- Middle reduction of a small servo, running loose on the output shaft's stem, 1.89 across.
- Datum: stem axis, z 0 on the gear deck, mm.
- The stem comes down from above after this gear is in place. Until then only a deck collar can hold it: radius 2.1 to 2.9, top z 1.6, partly cut away.
- Driver: 10 teeth, module 0.2, 20 degrees, shift +0.45, tip 2.54, 5.35 away, z 1.0 to 2.8. The wheel under that pinion can rise to z 1.1; keep 0.2 from it.
- Driven wheel: 32 teeth, module 0.25, shift -0.85, tip 8.08, same axis as the driver, z 2.8 to 4.3.
- Output wheel's underside at z 4.6; leave 0.1 of float.
- Reductions 4.4 and 2.9; 35 mN m, 1,050 rpm, greased.
- Hobs stop at module 0.3.
- 30,000 a year.

The ratios set 44 teeth for the wheel and 11 for the pinion. Both are finer than the hob, so the gear is one metal injection moulding, reamed and case-hardened. The pinion carries 35 / 1.29 = 27 N on its teeth. Over the 1.90 bore it has 0.30 of wall, enough for a moulded piece but too little for a pressed joint.

A ring groove of radius 2 to 3, 0.3 deep, drops over the deck's collar with 0.1 clearance. It keeps the gear in place during assembly, and its roof is the thrust face afterwards. The wheel's underside so lies at z 1.3, which keeps 0.2 from the wheel below when that has risen. At 1.1 wide, the wheel keeps 0.8 of steel over the groove.

The gear is 3.2 high and ends at z 4.5, which leaves the float. Lead-ins of 0.1 at both ends of the bore help the stem through.

The model, in CadQuery:

```python
"""Second gear. The groove underneath holds it in place on the deck's collar until the output's stem comes through from above.
Here z 0 is the wheel's underside, which lies 1.3 above the gear deck."""

import math
import cadquery as cq

WHEEL_2 = dict(module=0.2, count=44, shift=-0.69, tip_d=8.9, backlash=0.04)
PINION_3 = dict(module=0.25, count=11, shift=0.75, tip_d=3.55)
PRESSURE_ANGLE = 20
BORE_LEAD = 0.1
WHEEL_1_B = 0.8
WHEEL_2_B = 1.1
WHEEL_3_B = 1.5
THRUST_H = 0.2
END_FLOAT, WHEEL_GAP = 0.1, 0.2
GEAR_1_Z = THRUST_H
GEAR_2_Z = GEAR_1_Z + WHEEL_1_B + END_FLOAT + WHEEL_GAP
GEAR_3_Z = GEAR_2_Z + WHEEL_2_B + 2 * END_FLOAT + WHEEL_GAP
OUTPUT_Z = GEAR_3_Z + WHEEL_3_B + END_FLOAT + WHEEL_GAP
GEAR_2_H = OUTPUT_Z - END_FLOAT - GEAR_2_Z
GEAR_2_BORE = 1.9
CRADLE_BORE, CRADLE_D, CRADLE_DEPTH, CRADLE_PLAY = 4.2, 5.8, 0.3, 0.1  # the second gear lies on this collar, in a groove


def polar(radius, degrees):
    return radius * math.cos(math.radians(degrees)), radius * math.sin(math.radians(degrees))


def gear_outline(module, count, shift, tip_d, backlash=0):
    """Involute teeth with round roots; the first tooth points along +X."""
    angle = math.radians(PRESSURE_ANGLE)
    pitch_r, tip_r = module * count / 2, tip_d / 2
    base_r, root_r = pitch_r * math.cos(angle), pitch_r - (1.25 - shift) * module
    foot_r = root_r + module / 8
    thickness = module * (math.pi / 2 + 2 * shift * math.tan(angle)) - backlash

    def half(radius):
        roll = math.acos(min(1, base_r / radius))
        return math.degrees(thickness / (2 * pitch_r) + math.tan(angle) - angle - math.tan(roll) + roll)

    start_r = max(base_r, foot_r)
    flank = [start_r + (tip_r - start_r) * share for share in (0, 0.15, 0.4, 0.7, 1)]
    if start_r - foot_r < module / 4:
        foot_r = start_r
    pitch = 360 / count
    outline = cq.Workplane("XY").moveTo(*polar(foot_r, -half(foot_r)))
    for at in (k * pitch for k in range(count)):
        if foot_r < start_r:
            outline = outline.lineTo(*polar(start_r, at - half(start_r)))
        outline = (
            outline.spline([polar(r, at - half(r)) for r in flank[1:]], includeCurrent=True)
            .threePointArc(polar(tip_r, at), polar(tip_r, at + half(tip_r)))
            .spline([polar(r, at + half(r)) for r in flank[-2::-1]], includeCurrent=True)
        )
        if foot_r < start_r:
            outline = outline.lineTo(*polar(foot_r, at + half(foot_r)))
        outline = outline.threePointArc(polar(root_r, at + pitch / 2), polar(foot_r, at + pitch - half(foot_r)))
    return outline.close()


def compound_gear(wheel, wheel_b, pinion, height, bore_d):
    """A wheel with the next stage's pinion on top of it, in one piece."""
    bore_r = bore_d / 2
    bore = (
        cq.Workplane("XZ")
        .polyline([
            (0, 0),
            (bore_r + BORE_LEAD, 0),
            (bore_r, BORE_LEAD),
            (bore_r, height - BORE_LEAD),
            (bore_r + BORE_LEAD, height),
            (0, height),
        ])
        .close()
        .revolve(360, (0, 0, 0), (0, 1, 0))
    )
    upper = gear_outline(**pinion).extrude(height - wheel_b).translate((0, 0, wheel_b))
    return gear_outline(**wheel).extrude(wheel_b).union(upper).cut(bore)


# The ring under the second gear that takes the deck's collar.
groove = (
    cq.Workplane("XY")
    .circle(CRADLE_D / 2 + CRADLE_PLAY)
    .circle(CRADLE_BORE / 2 - CRADLE_PLAY)
    .extrude(CRADLE_DEPTH)
)

result = compound_gear(WHEEL_2, WHEEL_2_B, PINION_3, GEAR_2_H, GEAR_2_BORE).cut(groove)
```
